The moving part of a vacuum lifting cylinder: it carries a suction cup and 300 g. Heights are from its lower end, in the raised position.
- Cup: M5 male thread from below, tightened to 1.5 N m.
- Guide: 9.5 mm plastic bore from 4.8 to 15.3.
- Cylinder: 20 mm bore. The upper stop is a rim at 47.5, the lower stop a step at 26; stroke 17 mm.
- Spring: 11.1 mm outside, 9.7 mm inside, pushes up with 4 to 8 N.
- Two fixed 3 mm pins at 7.3 mm radius must keep it from turning, within about 0.3 degrees.
- Seal ring: 20 x 19 x 2.5 mm, slit, floating.
- Air: the supply draws from below the piston. The room above opens only to the cup. With the cup open, about 12 l/min may pass between the rooms; with it sealed, both must empty.
- Dry running, 60 strokes a minute.

The two stops and the 17 mm stroke leave 4.5 mm for the piston. Rod and piston are one piece, so no joint can leak or work loose; it is turned from 6061, light enough for quick strokes, and hard anodised for wear.

The rod is 9.42 mm before anodising. A 5.5 mm bore from the top meets the M5 core hole and joins the upper room to the cup.

The piston is 19.8 mm wide, loose in the cylinder; the ring does the sealing, in a groove 2.6 mm wide. Two 3.1 mm holes run on the pins. Anodised, they leave 0.07 mm of play, or 0.27 degrees each way. Tightening a cup puts 1.5 / (2 × 0.0073) = 103 N on each.

A 1 mm throttle through the piston lets the upper room empty once the cup seals, yet passes at most 9.5 l/min while it is open; play round the pins adds the rest. A channel in the crown leads from the throttle to the bore.

The model, in build123d:

```python
"""Rod. Rod and piston in one piece, hollow from the cup to the crown."""

import math
from build123d import *

LEAD_IN = 0.3
SHOULDER_Z = -24
M5 = 5
M5_CORE = 4.2
BODY_L = 37
LID_H = 3
LID_GAP = 0.5
LID_SPIGOT = 5.5
GUIDE_R = 7.3
GUIDE_HOLE = 3.1
SEAM_Z = SHOULDER_Z - LID_GAP - LID_H
BODY_Z = SEAM_Z - BODY_L
NOSE_L = 12
BORE = 20
PISTON_D, PISTON_H = 19.8, 4.5
GROOVE_D = 18.9
GROOVE_W = 2.6
THROTTLE_D, THROTTLE_R, CHANNEL_W, CHANNEL_DEPTH = 1, 7, 2, 1.2  # a channel in the crown leads from the throttle to the rod's bore
PISTON_Z = SEAM_Z - LID_SPIGOT - PISTON_H
ROD_D, ROD_OUT = 9.42, 4  # hard anodising adds 0.025 to the rod
ROD_Z = BODY_Z - NOSE_L - ROD_OUT
ROD_L = PISTON_Z - ROD_Z  # to the piston's underside
CUP_TAP, ROD_BORE, ROD_BORE_L = 8, 5.5, 26  # M5 for the suction cup; the wide bore comes from the crown
UP = (Align.CENTER, Align.CENTER, Align.MIN)


def tan(degrees):
    return math.tan(math.radians(degrees))


def section(*points):
    """A half section (radius, height) to revolve about z."""
    with BuildSketch(Plane.XZ) as half:
        Polygon(*points, align=None)
    return half.sketch


def drilled(d, depth, angle=140):
    """A drilled hole with its point, from z = 0 downward."""
    with BuildPart() as hole:
        revolve(section((0, 0), (0, -depth - d / 2 / tan(angle / 2)), (d / 2, -depth), (d / 2, 0)), Axis.Z)
    return hole.part


def ring(d, bore, height):
    with BuildPart() as part:
        Cylinder(d / 2, height, align=UP)
        Cylinder(bore / 2, height, align=UP, mode=Mode.SUBTRACT)
    return part.part


r, piston, crown = ROD_D / 2, PISTON_D / 2, ROD_L + PISTON_H
with BuildPart() as rod:
    revolve(section((M5_CORE / 2, 0), (r - LEAD_IN, 0), (r, LEAD_IN), (r, ROD_L), (piston - LEAD_IN, ROD_L), (piston, ROD_L + LEAD_IN),
                    (piston, crown - LEAD_IN), (piston - LEAD_IN, crown), (M5_CORE / 2, crown)), Axis.Z)
    with Locations((0, 0, ROD_L + (PISTON_H - GROOVE_W) / 2)):
        add(ring(BORE, GROOVE_D, GROOVE_W), mode=Mode.SUBTRACT)
    Cylinder(M5 / 2, CUP_TAP, align=UP, mode=Mode.SUBTRACT)
    with Locations((0, 0, crown)):
        add(drilled(ROD_BORE, ROD_BORE_L), mode=Mode.SUBTRACT)
        with PolarLocations(GUIDE_R, 2):
            CounterSinkHole(GUIDE_HOLE / 2, GUIDE_HOLE / 2 + LEAD_IN, PISTON_H, counter_sink_angle=90)
    with BuildSketch(Plane.XY.offset(crown)):
        SlotCenterPoint((0, THROTTLE_R / 2), (0, THROTTLE_R), CHANNEL_W)
    extrude(amount=-CHANNEL_DEPTH, mode=Mode.SUBTRACT)
    with Locations((0, THROTTLE_R, crown)):
        Hole(THROTTLE_D / 2, PISTON_H)

result = rod.part
```
